- Centre piece of a universal joint at the end of a strut in a motion platform. It links two forks whose axes cross at right angles in one point, the datum.
- Each fork has a 64 mm gap, centred on the datum. A 1.5 mm thrust washer, 35 mm outside, lies between each fork ear and this part. Total end play per axis: 0.2 to 0.3 mm.
- Four pins, one per ear. Each has a 19.99 mm journal that ends in a shoulder 24.4 mm from the datum, then an M12 thread that reaches to 9.4 mm from it.
- The needle bearings' middles lie 41 mm from the datum.
- Strut force: up to 12 kN, push and pull, shared by two pins per axis.
- The forks tilt up to 31° each way. Stay within 45 mm of the datum.
- Dry indoor space, constant small movements.
- 120 a year.

Each pin carries 6 kN at 41 mm from the centre, which is 6 × 10.6 = 64 N m where it leaves the cross. A thread alone would let the pin rock. So each arm has a 20 mm pilot bore, 6 deep, that holds the journal, and the M12 thread behind it only clamps the shoulder.

Length across opposite faces follows from the gap: 64 − 2 × 1.5 − 0.24 = 60.76 mm. The faces are 34 mm square, so they back nearly all of the 35 mm washer.

The body is a 34 mm thick square block with its corners cut off. Its farthest corner lies 39 mm from the centre, inside the room that the tilting forks leave.

It is milled from 42CrMo4, then bored and tapped from each arm. The threads stop short of each other, and only their core holes meet in the middle.

CAD program (build123d, mm):

```python
"""Joint cross."""

import math
from collections import namedtuple
from build123d import *

DOWN = (0, 0, -1)
COARSE = {3: 0.5, 4: 0.7, 5: 0.8, 6: 1, 8: 1.25, 10: 1.5, 12: 1.75, 16: 2, 20: 2.5}  # ISO 261 pitches
LEAD_IN = 0.5  # chamfer on turned edges and seats
Bore = namedtuple("Bore", "kind d at along depth through pitch")  # kind: drill, ream, tap, sink or seat


def sin(degrees):
    return math.sin(math.radians(degrees))


def tan(degrees):
    return math.tan(math.radians(degrees))


def both(size):
    return (-size, size)


def holes(kind, d, spots, z, depth, through=True, along=DOWN, pitch=None):
    """Like holes from the level z, or from a plane into the metal behind it."""
    if isinstance(z, Plane):
        return [Bore(kind, d, z.from_local_coords(spot), -z.z_dir, depth, through, pitch or COARSE.get(d)) for spot in spots]
    return [Bore(kind, d, Vector(*spot, z), Vector(along), depth, through, pitch or COARSE.get(d)) for spot in spots]


def point(place, *local):
    return [round(v, 4) for v in (place * Pos(*local)).position]


YOKE_GAP = 64
THRUST_WASHER, END_PLAY, CROSS_T, PIN_PILOT = (20.2, 35, 1.5), 0.24, 34, 6
CROSS_HALF = (YOKE_GAP - END_PLAY) / 2 - THRUST_WASHER[2]
CROSS_ARMS = [Rot(0, 0, turn) * Rot(0, 90, 0) for turn in (0, 180, 90, 270)]  # z points out along each arm: two for the strut's yoke, two for the fixed one
CROSS_OUTLINE = [tuple(point(Rot(0, 0, turn), CROSS_HALF, y, 0)[:2]) for turn in (0, 90, 180, 270) for y in both(CROSS_T / 2)]
CROSS_HOLES = [b for arm in CROSS_ARMS for b in holes("seat", 20, [(0, 0)], Plane(arm).offset(CROSS_HALF), PIN_PILOT, False) + holes("tap", 12, [(0, 0)], Plane(arm).offset(CROSS_HALF - PIN_PILOT), 17.5, False)]


def outline_face(corners):
    """A polygon with a radius at those corners that name one."""
    edges, ends = [], []
    for k, corner in enumerate(corners):
        here = Vector(*corner[:2])
        back, on = ((Vector(*corners[j % len(corners)][:2]) - here).normalized() for j in (k - 1, k + 1))
        radius, half = corner[2] if len(corner) > 2 else 0, back.get_angle(on) / 2
        ends.append((here + back * radius / tan(half), here + on * radius / tan(half)))
        if radius:
            edges.append(Edge.make_three_point_arc(ends[-1][0], here + (back + on).normalized() * radius * (1 / sin(half) - 1), ends[-1][1]))
    edges += [Edge.make_line(a[1], b[0]) for a, b in zip(ends, ends[1:] + ends[:1]) if (a[1] - b[0]).length > 1e-4]
    face = Face(Wire(edges))
    return face if face.normal_at().Z > 0 else -face


def rod(d, start, along, length):
    return Solid.make_cylinder(d / 2, length, Plane(start, z_dir=along))


def mouth_of(kind, d):
    """The depth of a countersink for an ISO 10642 head, or of a lead-in."""
    return 1.12 * {6.6: 6, 9: 8}[d] - d / 2 if kind == "sink" else LEAD_IN


def drill(bores):
    """Cuts the holes out of the piece in hand. Blind threads have three pitches of core hole under them."""
    cuts = []
    for b in bores:
        cuts.append(rod(b.d, b.at - b.along * 0.01, b.along, b.depth + 0.01))
        if b.kind == "tap" and not b.through:
            cuts.append(rod(b.d - b.pitch, b.at, b.along, b.depth + 3 * b.pitch))
        if b.kind in ("drill", "ream") and not b.through:
            cuts.append(Solid.make_cone(b.d / 2, 0, 0.3 * b.d, Plane(b.at + b.along * b.depth, z_dir=b.along)))
        if b.kind in ("sink", "seat", "ream"):
            mouth = mouth_of(b.kind, b.d)
            cuts.append(Solid.make_cone(b.d / 2 + mouth, b.d / 2 - 0.2, mouth + 0.2, Plane(b.at, z_dir=b.along)))
    if cuts:
        add(cuts, mode=Mode.SUBTRACT)


with BuildPart() as cross:
    extrude(outline_face(CROSS_OUTLINE), amount=CROSS_T / 2, both=True)
    drill(CROSS_HOLES)

result = cross.part
```
